- A screw presses empty woven sacks into a plug. This part guides the plug out to a sprung flap.
- Datum: the joint face at the inlet. A bolting ring lies there, 10 mm thick, 400 mm outside and 316 mm in bore; the part starts from its outer side.
- The passage before the ring also has a bore of 316 mm. Sacks must not catch on a step.
- The flap closes flat on the outlet. Its disc is 340 mm across.
- Two flap springs run alongside. With their end eyes and an 8 mm anchor plate, a saddle on the part's upper side, they take 518 mm back from the outlet.
- Bolt heads on the joint ring need about 80 mm of free length for screw and tool.
- Thrust of the sacks: about 3 kN.
- 20 a year.

The springs decide the length. They and their saddle need 518 mm, and 92 mm stay free for the joint's screws. That makes a tube of 610 mm, with its mouth 620 mm from the joint face.

The bore is 316 mm throughout, the same as the ring's, so the plug meets no step. A 4 mm wall brings the outside to 324 mm, which leaves the 340 mm flap 8 mm of overlap all round.

Strength is no issue. A thrust of 3000 N over the bore is 0.04 MPa, and even if it acted fully on the wall the hoop stress would be 0.04 x 158 / 4 = 1.6 MPa. The 4 mm are there for welding on the ring, the spring anchor and the hinge lugs, and for wear.

The blank is laser-cut from S235, rolled and welded along one seam. Both ends are square, so the flap seats flat.

The model, in build123d:

```python
"""Compactor nozzle."""

from build123d import *

NOZZLE, NOZZLE_FLANGE, NOZZLE_JOINT, NOZZLE_END = (324, 4), (400, 10), 1010, 1630
X, Y, Z = Vector(1, 0, 0), Vector(0, 1, 0), Vector(0, 0, 1)
ADD, CUT = Mode.ADD, Mode.SUBTRACT
ACROSS = {"x": (Plane.YZ, X), "y": (Plane.XZ, Y), "z": (Plane.XY, Z)}  # sketches read (y, z), (x, z) and (x, y)


def extruded(sketches, axis, start, end, mode=ADD):
    """Extrudes one sketch or several along an axis, from start to end."""
    plane, way = ACROSS[axis]
    faces = [Pos(way * min(start, end)) * (plane * s) for s in (sketches if isinstance(sketches, list) else [sketches])]
    extrude(faces, amount=abs(end - start), dir=way, mode=mode)


def rounds(diameter, axis, start, end, spots=((0, 0),), mode=ADD):
    extruded([Pos(*spot) * Face(Wire.make_circle(diameter / 2)) for spot in spots], axis, start, end, mode)


def holes(diameter, axis, start, end, spots=((0, 0),)):
    rounds(diameter, axis, start, end, spots, CUT)


length = NOZZLE_END - NOZZLE_JOINT

with BuildPart() as part:
    rounds(NOZZLE[0], "z", NOZZLE_FLANGE[1], length)
    holes(NOZZLE[0] - 2 * NOZZLE[1], "z", 0, length)

result = part.part
```
